Datum: the hinge axis of a carburettor float, with the float on the +x side.

- The part joins the float to its hinge and lifts the fuel needle.
- Hinge: a 3 mm pin, 24 mm long, in a bay 19.5 mm wide.
- Float: a flat tongue, 14 mm wide, whose underside is 3.4 mm below the axis. It starts at x = 12.5 and meets the float's wall at x = 20.5. Two 2 mm rivets pass through it at x = 16, y = ±3.5. The float's centre is at x = 32.
- Needle: its foot stands at x = 7, 3.4 mm below the axis when shut, and takes up to 0.5 N.
- The float must stop after dropping 15 degrees. The bay's wall is 3.6 mm behind the axis at 8 mm below it.
- The fuel level must be adjustable at assembly.
- It lives in petrol. 30,000 a year.

Hinge, needle rest, drop stop and level setting can all come from one piece of sheet. I choose brass C260, 0.6 mm thick: it stands petrol and bends by hand without cracking. A progressive die pierces, trims and bends it.

Two ears, bent up, carry 3.16 mm holes for the pin. They are 18.6 mm apart outside, which leaves play in the bay.

A slot round three sides frees a tang, 4 mm wide and 7 mm long, under the needle. Bending it sets the level: 0.1 mm at the needle moves the float's centre by about 0.5 mm. The needle's 0.5 N acts 4.5 mm from the root and gives about 10 MPa, so the setting stays.

Behind the hinge a tail is bent down to 7.9 mm below the axis. It meets the bay's wall at 15 degrees of drop. The 2.1 mm rivet holes sit in the wide front end.

CAD program (OpenSCAD, mm):

```openscad
// Float arm. The origin is on the sheet's underside, 4 mm below the hinge axis.

$fn = 96;

HINGE_Z = 73.9;
TONGUE_Z = 70.5;
ARM_T = 0.6;
FLOAT_RIVETS = [[16, -3.5], [16, 3.5]];

t = ARM_T;
eye = HINGE_Z - TONGUE_Z - ARM_T;
ear = 8.1;
half = 2.6;
tail = -0.4;
drop = 7.9;
eps = 0.01;

// Points of a quarter arc about c, from angle a0 to a1.
function arc(c, r, a0, a1, n = $fn / 4) =
    [for (i = [0:n]) let (a = a0 + (a1 - a0) * i / n) c + r * [cos(a), sin(a)]];

// A bend from the origin along x, turning to y, with a straight leg after it.
// It starts eps early, to overlap the sheet.
module bent_leg(length, width) {
    inner = ARM_T;
    outer = 2 * ARM_T;
    linear_extrude(width, center = true)
        polygon(concat(
            [[-eps, 0]],
            arc([0, outer], outer, -90, 0),
            [[outer, outer + length], [inner, outer + length]],
            arc([0, outer], inner, 0, -90),
            [[-eps, inner]]
        ));
}

module sheet() {
    linear_extrude(t)
        difference() {
            polygon(concat(
                [[-half, -ear], [half, -ear], [half, -7]],
                arc([17.5, -5], 2, -90, 0),
                arc([17.5, 5], 2, 0, 90),
                [[half, 7], [half, ear], [-half, ear],
                 [-half, 3.2], [tail, 3.2], [tail, -3.2], [-half, -3.2]]
            ));
            // slot
            polygon([
                [3.5, -3], [11.5, -3], [11.5, -2], [4.5, -2],
                [4.5, 2], [11.5, 2], [11.5, 3], [3.5, 3]
            ]);
            // rivets
            for (p = FLOAT_RIVETS)
                translate(p) circle(1.05);
        }
}

module leg() {
    r = 2.4;
    top = 2 * t + eye + half;
    intersection() {
        translate([0, ear, 0])
            rotate([90, 0, 90])
                bent_leg(eye + half + eps, 2 * half + 2 * eps);
        // outline with rounded upper corners
        rotate([90, 0, 0])
            linear_extrude(2 * (ear + 3 * t), center = true)
                hull() {
                    translate([-half, -eps]) square([2 * half, 1]);
                    for (s = [-1, 1])
                        translate([s * (half - r), top - r]) circle(r);
                }
    }
}

module pin() {
    translate([0, 0, 2 * t + eye])
        rotate([90, 0, 0])
            cylinder(r = 1.58, h = 2 * (ear + 3 * t), center = true);
}

difference() {
    union() {
        sheet();
        leg();
        mirror([0, 1, 0]) leg();
    }
    pin();
}

translate([tail, 0, t])
    rotate([90, 180, 0])
        bent_leg(drop - eye - 3 * t, 4);
```
